- Guides two clear display doors that slide past each other, at the top and bottom of a window. Each vehicle has four tracks, so 1,600 a year.
- Doors: 345 mm wide, 570 mm high, 8.1 mm thick over their tape, 1.5 kg each. Shut, they fill the 683 mm between a partition and a jamb.
- Counter and roof are 580 mm apart; one track lies on each.
- The window's edge hides whatever is within 30 mm of the counter or roof.
- A felt strip that slows each door needs about 4 mm over its top edge.
- Load: 200 N pushed against a door. Rain, crumbs and sun; the doors must not bind in the heat.

Two parallel grooves over 683 mm are what an extrusion does best, and at 1,600 pieces a year the die is soon paid for. Bent sheet would need several folds and still not hold the groove width as well. I use 6063-T6, sawn to length and painted.

Each groove is 9 mm wide, which leaves an 8.1 mm door 0.9 mm for paint, heat and dirt. The three fins are 2 mm thick and the base 3 mm, so the section is 24 mm wide. At 15 mm high it stays hidden behind the window's edge.

The grooves are 12 mm deep. A door stands on the lower floor and still reaches 8 mm into the upper track, with 4 mm above it for the felt, so it cannot be lifted out. One section turned over serves both places.

Half the push, 100 N at a fin's tip, bends it to about 5 MPa along the door's width.

The partition and the jamb close the lower track's ends, so without drains rain off the doors fills the 12 mm grooves and spills into the cabinet. Each lower track therefore has three 6 mm holes, 50, 470 and 633 mm from the partition. They are drilled in place before painting, from outside through the cabinet's side, the outer fin and the middle fin; I ask the designer of that side to allow for them. Centred 5.5 mm above the counter, they cut 0.5 mm into the grooves' floor and empty onto the counter outside. The upper tracks stay undrilled.

The shut outer door covers the first 345 mm of its groove, and its stop fills the groove from 600 to 625 mm. The second hole drains the open length between them, and the third the pocket beyond the stop. A door never has more than two holes beside it, which take 12 mm of its 345 mm of fin and leave the stress at about 5 MPa.

The model, in FreeCAD:

```python
"""Door track."""

import FreeCAD as App
import Part
from FreeCAD import Vector

SIDES = (-1, 1)  # right, left

SHEET = 3
PARTITION_X = (-230, 112)
TRACK_X = (PARTITION_X[0], 453)
GROOVE = 9
FIN = 2
TRACK_H = 15
DRAIN_D = 6
DRAIN_X = (TRACK_X[0] + 50, 240, TRACK_X[1] - 50)  # the second lies between the shut outer door and its stop, the third beyond the stop

half = GROOVE + 1.5 * FIN
length = TRACK_X[1] - TRACK_X[0]

grooves = [
    Part.makeBox(
        length, GROOVE, TRACK_H - SHEET,
        Vector(TRACK_X[0], s * (FIN + GROOVE) / 2 - GROOVE / 2, SHEET),
    )
    for s in SIDES
]

# Only the lower tracks have these, drilled in place from outside; this is the left one
drains = [
    Part.makeCylinder(
        DRAIN_D / 2,
        half + FIN,  # through the outer and the middle fin, short of the inner one
        Vector(x, half, SHEET + DRAIN_D / 2 - 0.5),
        Vector(0, -1, 0),
    )
    for x in DRAIN_X
]

track = Part.makeBox(length, 2 * half, TRACK_H, Vector(TRACK_X[0], -half, 0))
result = track.cut(grooves).cut(drains)
Part.show(result)
```
